This tube surrounds the contacts of a 36 kV vacuum interrupter and catches the metal vapour of an 18.4 kA arc before it coats the ceramic, whose bore is 100 mm. It hangs in a ring with an 89 mm bore, 8 mm deep, entered from above over a 2.8 mm radius; heights are from that ring's top face. The contacts are 56 mm across and part between -17 and -2 mm. A moving cover 62 mm across passes through the upper part, and rounded end shields 88 mm across begin at -70.5 and +72.7 mm. The tube floats at about half of the 170 kV impulse and needs 10 mm of vacuum to every electrode. 12,000 a year are wanted.

Copper spreads the arc's heat, and spinning can curl both ends of a tube inward, which a draw die cannot release. The wall is 1.2 mm.

Below the ring the tube is 88.8 mm across, so it passes the bore. A 45° step then widens it by 3 mm a side to 94.8 mm. The step rests on the ring and sets the height without a jig, and the wider top gives room round the moving cover.

The tube runs from -59 to +47 mm. Its lower end stays 11.5 mm from the end shield. Both ends are curled to a 3 mm outside radius, so that no sheet edge points into the field. The upper curl narrows the opening to 82.8 mm, which leaves 10.4 mm to the cover.

The part in build123d (millimetres):

```python
"""Main shield. Both ends are curled inward, so that no sheet edge points into the field."""

from math import radians, tan
from build123d import *

RING_BORE = 89
PIERCED_PLAY = 0.2
MAIN_T, MAIN_STEP, MAIN_R, CURL_R, CURL_ARC = 1.2, 3, 3.5, 3, 240
MAIN_BELOW, MAIN_ABOVE = 59, 47  # its ends, from the centre ring
MAIN_SEAT_D = RING_BORE - PIERCED_PLAY


def main_shield_line(stock=0):
    """The middle of the main shield's wall, from curl to curl; its step lies on the centre ring at z = 0, and stock widens the seat below it."""
    r, curl = (MAIN_SEAT_D - MAIN_T) / 2, CURL_R - MAIN_T / 2
    low, high = CURL_R - MAIN_BELOW, MAIN_ABOVE - CURL_R
    step = MAIN_R * tan(radians(22.5)) - MAIN_R + MAIN_T / 2
    with BuildLine() as line:
        CenterArc((r - curl + stock / 2, low), curl + stock / 2, 180, 180)
        FilletPolyline((r + stock, low), (r + stock, step + stock), (r + MAIN_STEP, step + MAIN_STEP), (r + MAIN_STEP, high), radius=MAIN_R)
        CenterArc((r + MAIN_STEP - curl, high), curl, 0, CURL_ARC)
    return line.wire()


line = main_shield_line()
with BuildPart() as shield:
    with BuildSketch(Plane.XZ):
        trace(line.edges(), MAIN_T)
        with Locations(line.vertices().sort_by_distance((0, -MAIN_BELOW, 0))[0]):
            Circle(MAIN_T / 2)
    revolve()

result = shield.part
```
